In a keyless drill chuck this nut turns 8 N m from the hand into 4 kN of pull on three jaws. Taking the flat of its ball race as datum and forward as positive, it runs on 28 balls of 2.5 mm on a 33.6 mm circle, centred at -1.26 mm, which push back on it forward and outward at 20° to the axis. The jaws are 6.95 mm round, at 15°, with axes meeting at +41 mm; their teeth are 0.95 mm deep, of 1.5 mm axial pitch and 60° included, sunk 0.85 mm under their backs, and square shoulders on them must stop flat at +4.5 mm. It goes on over a 23.5 mm barrel, a fixed ring 29.4 mm across centres it from +4.7 mm on, and twelve keys of a hand sleeve, 2.2 mm wide, reach in to 15.1 mm radius from +4.7 mm forward, in a bore of 38 mm; 100,000 a year.

The jaws' flanks push outward as well as back, so the nut is one unbroken ring and takes that force itself. To go on whole, its bore must pass the barrel: the thread's crests narrow to 23.9 mm at the front, against 23.5 mm.

I turn it from 16MnCr5 tube, with race and conical thread in one chucking so that they run true, then mill the slots, case harden it and grind the race. The race has its shoulder on the outside only, which takes the balls' lean and leaves it open to the grinding wheel.

The thread is 4.5 mm long, three pitches, and ends at a flat face where the jaws' shoulders land. In front of it a collar, bored 29.6 mm, runs on the fixed ring with 0.2 mm of play. Twelve slots, 2.5 mm wide and 3.3 mm deep, cut the collar for the keys. The 37.8 mm rim stays whole behind them and centres the hand sleeve.

The part in CadQuery (millimetres):

```python
"""Nut. Lies with the flat of its race on z = 0.

Names that end in _Z, and the z given to jaw_back, jaw_root and nut_crest or got from tooth_roots,
count from the tail face of the chuck's body, 30 mm behind that flat.
"""

import math
import cadquery as cq

JAWS = 3
JAW_ANGLE = 15
APEX_Z = 71
JAW_BORE = 7
JAW_PLAY = 0.05
JAW_L = 41.5
CLOSED_D = 1.5
OPEN_D = 13.4
JAW_D = JAW_BORE - JAW_PLAY
SLOPE, COS = math.tan(math.radians(JAW_ANGLE)), math.cos(math.radians(JAW_ANGLE))
LIFT = (OPEN_D - CLOSED_D) / 2 / SLOPE  # travel along the chuck's axis
PITCH, FLANK, TOOTH_DEPTH, ROOT_FLAT = 1.5, 30, 0.95, 0.2  # the flat is at the nut's root
THREAD_PLAY, THREAD_HOLD = 0.15, 0.6  # radial play, depth in mesh
SUNK = 0.85  # the crests lie so far under the jaw's plain back, which alone bears in the body
FIRST_ROOT = 0.9
SPREAD = math.tan(math.radians(FLANK))
NUT_Z, NUT_L, NUT_D, NUT_RIM_L, THREAD_L, THREAD_CHAMFER = 30, 8, 37.8, 2.5, 4.5, 0.6  # the rim centres the front sleeve
COLLAR_D, COLLAR_BORE, KEYS, SLOT_W, SLOT_DEPTH = 34.5, 29.6, 12, 2.5, 3.3  # slots for the front sleeve's keys
EDGE = 0.2
NUT_FACE_Z = NUT_Z + THREAD_L
STOP_Z = NUT_FACE_Z + LIFT  # the opening ends when the jaws' square shoulders land on the nut's face
BALL_D = 2.5
BALL_CIRCLE = 33.6
TRACK_R = 1.4
TRACK_DEPTH = 0.4
CONTACT_ANGLE = 20
TRACK_SHIFT = (TRACK_R - BALL_D / 2) * math.sin(math.radians(CONTACT_ANGLE))  # of each track's centre off the ball circle


def jaw_back(z):
    """Radius of the cone that the jaws' plain backs lie on."""
    return (APEX_Z - z) * SLOPE + JAW_D / 2 / COS


def jaw_root(z):
    """Radius of the cone that the roots of the jaws' teeth lie on."""
    return jaw_back(z) - SUNK - TOOTH_DEPTH


def nut_crest(z):
    """Radius of the nut's conical bore."""
    return jaw_back(z) - SUNK - THREAD_HOLD


def stagger(k):
    """How far the teeth of jaw k lie behind those of jaw A, which is k = 0."""
    return PITCH * (-k % JAWS) / JAWS


def tooth_roots(k):
    """Roots (r, z) of the grooves of jaw k, from the front. Each jaw's lie a third of a pitch further on."""
    front = STOP_Z - FIRST_ROOT - stagger(k)
    return [(jaw_root(z), z) for z in (front - PITCH * n for n in range(int((front - APEX_Z + JAW_L) / PITCH)))]


def nut_root():
    """Root (r, z) of the nut's groove on +x, where it starts behind the race. It lies over a tooth of jaw A."""
    z = tooth_roots(0)[-1][1] - 2 * PITCH
    tooth = PITCH / 2 * (1 - SLOPE * SPREAD)  # from a jaw's root on to the middle of its next tooth
    return jaw_root(z) + (tooth - ROOT_FLAT / 2) / SPREAD + THREAD_PLAY, z + tooth - NUT_Z


def track(way, share=1.0):
    """Point (r, z) of a ball track, so far up its arc from the flat of the race; way is 1 on the nut and -1 on the thrust ring behind the balls."""
    angle = share * math.acos(1 - TRACK_DEPTH / TRACK_R)
    return BALL_CIRCLE / 2 + way * (TRACK_R * math.sin(angle) - TRACK_SHIFT), -way * TRACK_R * (1 - math.cos(angle))


def nut_outlines():
    """Outside and bore (r, z), from the race to the front."""
    rim, collar, mouth = NUT_D / 2, COLLAR_D / 2, nut_crest(NUT_Z) + TOOTH_DEPTH
    return ([(rim - EDGE, -TRACK_DEPTH), (rim, EDGE - TRACK_DEPTH), (rim, NUT_RIM_L), (collar, NUT_RIM_L + rim - collar), (collar, NUT_L)],
            [(mouth, 0), (nut_crest(NUT_Z + THREAD_CHAMFER), THREAD_CHAMFER), (nut_crest(NUT_FACE_Z), THREAD_L),
             (COLLAR_BORE / 2, THREAD_L), (COLLAR_BORE / 2, NUT_L)])


(outside, bore), (r, z) = nut_outlines(), nut_root()
nut = (
    cq.Workplane("XZ")
    .moveTo(*track(1, 0))
    .threePointArc(track(1, 0.5), track(1))
    .polyline([*outside, *reversed(bore)], includeCurrent=True)
    .close()
    .revolve(360, (0, 0, 0), (0, 1, 0))
    .rotate((0, 0, 0), (0, 0, 1), 180 / KEYS)
)
slots = (
    cq.Workplane("XY", origin=(0, 0, NUT_L))
    .polarArray(NUT_D / 2, 0, 360, KEYS)
    .rect(NUT_D / 2, SLOT_W)
    .extrude(-SLOT_DEPTH)
)
nut = nut.cut(slots)
while z < THREAD_L + PITCH / 2:
    # pitch and height are measured along the cone's side
    turn = cq.Wire.makeHelix(PITCH / COS, PITCH / COS, r, cq.Vector(0, 0, z), cq.Vector(0, 0, 1), -JAW_ANGLE)
    groove = (
        cq.Workplane("XZ")
        .polyline([(r - depth, z + side * (ROOT_FLAT / 2 + depth * SPREAD))
                   for depth, side in ((0, -1), (0, 1), (1.25 * TOOTH_DEPTH, 1), (0.9 * TOOTH_DEPTH, -1))])
        .close()
        .sweep(turn, isFrenet=True)
    )
    nut = nut.cut(groove)
    r, z = r - PITCH * SLOPE, z + PITCH

result = nut
```
